- Function: passes the clamping force of an end bolt along a rover's wheel axle, from the gearbox's hollow shaft to a bearing, and turns with them.
- Positions are measured outward from the rover's middle.
- Hollow shaft: ends at 252.5 mm with a flat face, 30 mm outside, 18 mm bore.
- Circlip: lies against the bearing, with its near face at 326.8 mm. It is about 28.7 mm across.
- Axle between them: 18 mm up to 254 mm, then 24.6 mm, then 25 mm from 323 mm on.
- Around it: a fixed housing with a 41 mm bore.
- Load: 15 kN of steady compression. It carries no drive torque.
- Environment: closed and sealed, with some condensation.
- Number: 4 a year.

This is a plain sleeve in compression, and its length is what counts: 326.8 − 252.5 = 74.3 mm, with both faces square. A crooked face would bend the axle as the bolt tightens. It starts as drawn S235 tube, is faced and chamfered at both ends on the lathe, then zinc plated.

The outside is 30 mm, the same as the hollow shaft it presses on, and leaves 5.5 mm to the housing all round. The 26 mm bore slides over the axle's largest 25 mm seat with half a millimetre to spare each side.

The tightest contact is at the circlip, between 26 and 28.7 mm diameter: about 116 mm², so 15 kN gives about 130 MPa. Mild steel takes that. A larger bore would soon leave too little face there. The outer edges are broken by 0.3 mm.

CAD program (build123d, mm):

```python
"""Axle spacer. Lets the end bolt clamp the gearbox's sleeve, the inner circlip and the bearing against the axle's collar."""

from build123d import *

TUBE = 25
FRAME_W = 560
CROSS_L = FRAME_W - 2 * TUBE
BRACKET_T = 5
BRACKET_X = CROSS_L / 2
GEAR_FACE = 36.5
SLEEVE_L = 78
SLEEVE_D = 30
EDGE_BREAK = 0.3
GEAR_X = BRACKET_X - BRACKET_T - GEAR_FACE
BEARING_AT = 328
RING_T = 1.2
SLEEVE_OUT = GEAR_X + SLEEVE_L / 2
SPACER_BORE = 26
INNER_RING_AT = BEARING_AT - RING_T
UP = (Align.CENTER, Align.CENTER, Align.MIN)


def barrel(d, z0, z1, at=((0, 0),), mode=Mode.ADD):
    """Upright cylinders from z0 to z1."""
    with Locations(*[(x, y, min(z0, z1)) for x, y in at]):
        Cylinder(d / 2, abs(z1 - z0), align=UP, mode=mode)


def bore(d, z0, z1, at=((0, 0),)):
    barrel(d, z0, z1, at, Mode.SUBTRACT)


with BuildPart() as spacer:
    barrel(SLEEVE_D, SLEEVE_OUT, INNER_RING_AT)
    bore(SPACER_BORE, SLEEVE_OUT, INNER_RING_AT)
    chamfer(spacer.edges().filter_by(GeomType.CIRCLE).group_by(SortBy.RADIUS)[-1], EDGE_BREAK)

result = spacer.part
```
